Eight steering knuckles a year are needed for a field robot, one shape for left and right. Take the crossing of kingpin and wheel axis as zero, x outward, z up. The axle's yoke has faces at z = ±16.2 mm; two step screws with 7.5 mm of M3 thread form the kingpin. A 14 mm joint cup turns about the wheel axis from x = -2.5 to 8 mm. Its 8 mm stub runs in two 8 x 16 x 5 mm bearings, and the wheel's hub starts at x = 21.9 mm. Steering rods bolt on with M3 screws at x = 4.5, y = -27 mm, seated at z = 9 and -9 mm, and pull with up to 200 N at full lock. A stop on the axle meets a 9 mm round there. Each rod's ball is centred 4 mm beyond its seat, and on one knuckle of each axle the arm carries two rods, which can load it in opposite directions. From x = 3 mm outward the rim leaves a 72 mm bore. The knuckle swings up to 33.5° in dust.

Ears, bearing barrel and steering arm point three ways, which suits powder-printed PA12 at eight a year. I make the part symmetrical about its middle plane, so turning it over gives the other side.

The ears are 8 mm thick, from z = 8 to 16 mm, which takes the whole kingpin thread. The 22 mm barrel has 3 mm of wall round the bearings. They sit from x = 8.5 to 13.5 and 16.5 to 21.5 mm, against a rib with a 13.5 mm bore that touches outer rings only. Their seats are bored after printing to 15.92 mm, a light press that still lets a bearing be changed. The inner bearing passes between the ears on its way in, and ears just 16 mm apart would leave it no play. So a 16.6 mm round is cleared in them about the wheel axis, as far as x = 8.5 mm, which gives the bearing 0.3 mm all round and the joint cup 1.3 mm. The ears keep 7.7 mm at the kingpins, whose threads end at z = 8.5 mm and stay whole.

The arm is 16 mm high and 12 mm wide. At its root, 200 N on a 17 mm lever bends it with at most 9 MPa. Two rods that work against each other, 13 mm above and below its middle, are harder on it: they twist it with 200 x 26 = 5200 N mm. In an arm 7.5 mm wide that would make 23 MPa of shear, as bad as 40 MPa of tension. Printed PA12 breaks at about 48 MPa at room temperature, which would leave only a fifth to spare on a single pull. Steering loads come back at every turn, and the sun softens the nylon, so that arm would be too weak to last. The width of 12 mm brings the shear down to 10 MPa, as bad as 17 MPa of tension. The extra width lies on the outer flank, away from the stop, and stays within 30 mm of the wheel axis, clear of the rim. The arm ends in a 9 mm boss, the round that the stop meets. All screws form their own threads in 2.5 mm holes.

The part in CadQuery (millimetres):

```python
"""Knuckle."""

import cadquery as cq

M3_CORE = 2.5
EDGE = 0.3  # lead-in chamfer
GRIP = 0.08
BEARING_PLAY = 0.3  # round the inner bearing, on its way in between the ears
SHAFT_BEARING = (6, 13, 5)  # 686
WHEEL_BEARING = (8, 16, 5)  # 688
BEARING_W = SHAFT_BEARING[2]
WHEEL_SEAT_D = WHEEL_BEARING[1] - GRIP
KNUCKLE_D, KNUCKLE_IN, KNUCKLE_OUT, KNUCKLE_RIB_D = 22, 8.5, 21.5, 13.5
EAR_W, EAR_LOW, EAR_TOP, EAR_BACK = 12, 8, 16, 14
ARM, ARM_BOSS_D, ARM_BOSS_H, ARM_T = (4.5, -27), 9, 9, 16  # the arm leans outward, so that the inner wheel turns further


knuckle = cq.Workplane("YZ", origin=(KNUCKLE_IN, 0, 0)).circle(KNUCKLE_D / 2).extrude(KNUCKLE_OUT - KNUCKLE_IN)

ears = (
    cq.Workplane("XZ")
    .polyline([
        (0, EAR_TOP),
        (EAR_BACK - 3, EAR_TOP),
        (EAR_BACK + 4, EAR_LOW),
        (EAR_BACK + 4, -EAR_LOW),
        (EAR_BACK - 3, -EAR_TOP),
        (0, -EAR_TOP),
    ])
    .close()
    .extrude(EAR_W / 2, both=True)
)
ear_ends = cq.Workplane("XY").circle(EAR_W / 2).extrude(EAR_TOP, both=True)
knuckle = knuckle.union(ears).union(ear_ends)

# room for the joint
joint_room = cq.Workplane("XY").box(KNUCKLE_IN + EAR_W, 2 * EAR_W, 2 * EAR_LOW).translate(((KNUCKLE_IN - EAR_W) / 2, 0, 0))
# the inner bearing's way in
way_in = (
    cq.Workplane("YZ", origin=(-EAR_W, 0, 0))
    .circle(WHEEL_BEARING[1] / 2 + BEARING_PLAY)
    .extrude(EAR_W + KNUCKLE_IN)
)
knuckle = knuckle.cut(joint_room).cut(way_in)

# 12 mm wide, as two rods can twist it
arm = (
    cq.Workplane("XY")
    .polyline([
        (KNUCKLE_IN, -5),
        (KNUCKLE_IN, -10),
        (ARM[0] - 3.5, ARM[1] + 1.5),
        (ARM[0] + 8.5, ARM[1] - 1.5),
        (EAR_BACK + 7, -12),
        (EAR_BACK + 7, -5),
    ])
    .close()
    .extrude(ARM_T / 2, both=True)
)
arm_boss = cq.Workplane("XY").center(*ARM).circle(ARM_BOSS_D / 2).extrude(ARM_BOSS_H, both=True)
knuckle = knuckle.union(arm).union(arm_boss)

# a bearing seat with a lead-in at each mouth, and the rib between them
seats = (
    cq.Workplane("XY")
    .polyline([
        (KNUCKLE_IN, 0),
        (KNUCKLE_IN, WHEEL_SEAT_D / 2 + EDGE),
        (KNUCKLE_IN + EDGE, WHEEL_SEAT_D / 2),
        (KNUCKLE_IN + BEARING_W, WHEEL_SEAT_D / 2),
        (KNUCKLE_IN + BEARING_W, KNUCKLE_RIB_D / 2),
        (KNUCKLE_OUT - BEARING_W, KNUCKLE_RIB_D / 2),
        (KNUCKLE_OUT - BEARING_W, WHEEL_SEAT_D / 2),
        (KNUCKLE_OUT - EDGE, WHEEL_SEAT_D / 2),
        (KNUCKLE_OUT, WHEEL_SEAT_D / 2 + EDGE),
        (KNUCKLE_OUT, 0),
    ])
    .close()
    .revolve(360, (0, 0, 0), (1, 0, 0))
)
knuckle = knuckle.cut(seats)

# for the thread-forming kingpins and rod screws
screws = cq.Workplane("XY").pushPoints([(0, 0), ARM]).circle(M3_CORE / 2).extrude(EAR_TOP + 1, both=True)
knuckle = knuckle.cut(screws)

result = knuckle
```
